The front floor of a wheeled standing frame for clinics; staff and patients may step on it. Measure from the midpoint between the two uprights, at the top of the support ledges: x across, y to the rear, z up.

- Side rails have inner faces at x = ±332 and stand 25 mm above the ledges. The top should be flush with them.
- A steel cross plate ends at y = -65.
- The ledges' inner edges lie at x = ±302, from y = -300 to -70. Tapping screws, 4.8 mm, enter from below at x = ±314, y = -245 and -125, reaching 17 mm in.
- One more such screw enters from above at x = -314, y = -84, for a bracket.
- Castor pedals sweep a 93 mm radius about x = ±357, y = -479.
- Load: 1,200 N in the middle. Whole frame below 100 kg. Wiped with disinfectant.

A light, flush floor that spans 604 mm between ledges suggests beech plywood, routed from sheet. At 25 mm it comes level with the rails.

With 1,200 N in the middle the bending moment is 1,200 × 604 / 4 = 181 N m. Counting only the 266 mm depth found at the sides, the stress is 181,000 / (266 × 25² / 6) = 6.5 MPa, low for plywood.

The board is 662 mm wide and starts at y = -66, so it has 1 mm of room at both rails and at the cross plate. Its front is one arc, from y = -332 at the sides to -415 in the middle. That gives floor area where there is room and stays 50 mm from the pedals' sweep. The arc's upper and lower edges are rounded to 8 mm for shins and cleaning cloths.

Five 3.4 mm pilot holes, 21 mm deep, take the screws without breaking through.

Bare beech plywood soaks up disinfectant, most of all at its routed edges. So before the board is fitted, its faces, edges and hole mouths get two coats of two-part polyurethane lacquer, with fine anti-slip grit in the last coat on top. The lacquer adds about 0.1 mm to each face and edge, which the 1 mm of room takes easily; with the grit, it raises the top by less than half a millimetre.

The model, in CadQuery:

```python
"""Front board, drawn without its lacquer: two coats all over, with grit on top."""

import cadquery as cq

SIDES = (-1, 1)
RAIL_X = 357
RAIL_W = 50
RAIL_INNER = RAIL_X - RAIL_W / 2
CROSS_FRONT = -65
LEDGE_Y, LEDGE_PITCH, BOARD_SCREW_X = (-185, 215), 120, 314
BOARD_T, BOARD_HALF, BOARD_EDGE = 25, RAIL_INNER - 1, 8
FRONT_BOARD_SIDE, FRONT_BOARD_NOSE = -332, -415
BRACKET_SCREWS = [(-BOARD_SCREW_X, -84), (-BOARD_SCREW_X, 94)]

PILOT = 3.4  # for 4.8 screws in beech
PILOT_DEPTH = 21
BOARD_SCREWS = [[(s * BOARD_SCREW_X, y + e * LEDGE_PITCH / 2) for s in SIDES for e in SIDES] for y in LEDGE_Y]

board = (
    cq.Workplane("XY")
    .moveTo(-BOARD_HALF, FRONT_BOARD_SIDE)
    .lineTo(-BOARD_HALF, CROSS_FRONT - 1)
    .lineTo(BOARD_HALF, CROSS_FRONT - 1)
    .lineTo(BOARD_HALF, FRONT_BOARD_SIDE)
    .threePointArc((0, FRONT_BOARD_NOSE), (-BOARD_HALF, FRONT_BOARD_SIDE))
    .close()
    .extrude(BOARD_T)
    .edges("%CIRCLE")
    .fillet(BOARD_EDGE)
)

# pilot hole with its drill point, going up from the origin
pilot = (
    cq.Workplane("XZ")
    .polyline([(0, 0), (PILOT / 2, 0), (PILOT / 2, PILOT_DEPTH), (0, PILOT_DEPTH + 0.3 * PILOT)])
    .close()
    .revolve(360, (0, 0), (0, 1))
)

for x, y in BOARD_SCREWS[0]:
    board = board.cut(pilot.translate((x, y, 0)))

bracket_x, bracket_y = BRACKET_SCREWS[0]
board = board.cut(pilot.rotate((0, 0, 0), (1, 0, 0), 180).translate((bracket_x, bracket_y, BOARD_T)))

result = board
```
